- Closes the open side of a robot's upper arm, over belts, wires and connectors.
- Datum: the shoulder axis and the arm's rim plane; x toward the elbow axis, 390 mm away.
- The rim is 5 mm wide. It follows radius 80 about the shoulder axis and 61 about the elbow axis, with sides that narrow from 63.5 mm off centre at x = 60 to 54.5 at x = 350, and run into the round ends with radii of 70 at the shoulder and 110 at the elbow.
- Fourteen M3 threads, each 4.5 mm inside the edge: one at either end, and pairs at x = 0, 77, 145, 234, 313 and 390.
- A rubber gasket, 1 mm thick, is squeezed to 0.8 between the two.
- Wires and connectors rise up to 21.4 mm above the gasket, mostly within 35 mm of the centre line.
- Must resist knocks and leaning hands, and seal to IP54. It comes off for belt service.
- 300 a year, without hard moulds.

This is a shallow dish 531 mm long that must stay flat on a gasket and take knocks. At 300 a year without hard moulds, sand casting in A356 suits it.

The cover is 30 mm high with a wall of 3.5, so the inside is 26.5 mm high. That leaves 5.1 mm over the tallest connectors and at least 2.5 beside them, where the sides slope, more than a rough casting is likely to be out. The contents lie near the centre line, so the sides can slope. A bevel 25 mm wide runs from a 3 mm land at the rim up to a flat crown, with a rounded edge between. It also draws easily from the sand.

The screws sit at the foot of the bevel. Each has a 6.5 mm notch cut down to the land and a boss behind it, so the opening stays closed and an M3 head clamps on 3 mm of metal right above the gasket.

The rim is milled flat before the screw seats are cut. The outside is painted.

CAD program (CadQuery, mm):

```python
"""Arm cover. z = 0 is its own milled rim, which lies 0.8 above the arm's rim plane, on the squeezed gasket."""

from math import asin, atan2, cos, degrees, pi, sin, tan
import cadquery as cq

ARM_LENGTH = 390
DRAFT = 1.2
STOCK = 2
CLEARANCE = {3: 3.4, 4: 4.5, 5: 5.5, 6: 6.6, 8: 9, 10: 11}


def pairs(*spots):
    """Each spot, and its mirror image across the first axis."""
    return [(a, side * b) for a, b in spots for side in (1, -1)]


ARM_R2, ARM_R3, ARM_WAIST, ARM_BLEND = 80, 61, ((60, 63.5), (350, 54.5)), (70, 110)
ARM_SCREW_PAIRS, COVER_SCREW_IN, LUG_D = (77, 145, 234, 313), 4.5, 10
COVER_WALL, COVER_LAND = 3.5, 3
ARM_COVER_H, ARM_COVER_BEVEL, ARM_COVER_ROUND = 30, 25, 12  # its raw inside stays 2.5 clear of the wires and connectors


def arm_waist(x):
    (x0, y0), (x1, y1) = ARM_WAIST
    return y0 + (y1 - y0) * (x - x0) / (x1 - x0)


ARM_SCREWS = [(COVER_SCREW_IN - ARM_R2, 0), (ARM_LENGTH + ARM_R3 - COVER_SCREW_IN, 0)]
ARM_SCREWS += pairs((0, ARM_R2 - COVER_SCREW_IN), *((x, arm_waist(x) - COVER_SCREW_IN) for x in ARM_SCREW_PAIRS), (ARM_LENGTH, ARM_R3 - COVER_SCREW_IN))


def arm_blend(x, r, blend, inset, far=False):
    """Start, middle and end of the upper blend from the round end at x to the waist."""
    lean = atan2(arm_waist(ARM_LENGTH) - arm_waist(0), ARM_LENGTH)
    reach, radius = r + blend, blend + inset
    rise = asin(((arm_waist(x) - inset) * cos(lean) + radius) / reach)
    angle = lean + (pi - rise if far else rise)
    cx, cy = x + reach * cos(angle), reach * sin(angle)
    start, end = angle - pi, lean - pi / 2
    return [(cx + radius * cos(a), cy + radius * sin(a)) for a in (start, (start + end) / 2, end)]


def arm_outline(z, inset=0):
    """Two round ends and the waist between them, drawn at height z."""
    n0, n1, n2 = arm_blend(0, ARM_R2, ARM_BLEND[0], inset)
    f0, f1, f2 = arm_blend(ARM_LENGTH, ARM_R3, ARM_BLEND[1], inset, far=True)

    def low(point):
        return point[0], -point[1]

    return (
        cq.Workplane("XY", origin=(0, 0, z))
        .moveTo(*low(n0))
        .threePointArc(low(n1), low(n2))
        .lineTo(*low(f2))
        .threePointArc(low(f1), low(f0))
        .threePointArc((ARM_LENGTH + ARM_R3 - inset, 0), f0)
        .threePointArc(f1, f2)
        .lineTo(*n2)
        .threePointArc(n1, n0)
        .threePointArc((inset - ARM_R2, 0), low(n0))
        .close()
    )


def bevelled(height, bevel, edge, wall=0):
    """A flat crown on a bevel and a short land; with wall, the room under it."""
    slope, low = atan2(bevel, height - COVER_LAND), -STOCK - 1
    crown = (
        arm_outline(low, wall / cos(slope) - (COVER_LAND - low) * tan(slope))
        .extrude(height - wall - low, taper=degrees(slope))
        .faces(">Z")
        .edges()
        .fillet(edge - wall)
    )
    return crown.intersect(arm_outline(-STOCK, wall).extrude(height + 1 + STOCK, taper=DRAFT))


def cover_room(height, bevel, edge, screws):
    lugs = (
        cq.Workplane("XY", origin=(0, 0, -STOCK - 1))
        .pushPoints(screws)
        .circle((LUG_D + 2.5) / 2)
        .extrude(height + STOCK + 1, taper=2)
    )
    return bevelled(height, bevel, edge, COVER_WALL).cut(lugs)


def cover(height, bevel, edge, screws):
    spots = cq.Workplane("XY", origin=(0, 0, COVER_LAND)).pushPoints(screws)
    seats = spots.circle(6.5 / 2).extrude(10)
    spots = cq.Workplane("XY", origin=(0, 0, COVER_LAND)).pushPoints(screws)
    holes = spots.circle(CLEARANCE[3] / 2).extrude(-COVER_LAND)
    return (
        bevelled(height, bevel, edge)
        .cut(cover_room(height, bevel, edge, screws))
        .cut(arm_outline(-STOCK - 1, -6).extrude(STOCK + 1))
        .cut(seats)
        .cut(holes)
    )


result = cover(ARM_COVER_H, ARM_COVER_BEVEL, ARM_COVER_ROUND, ARM_SCREWS)
```
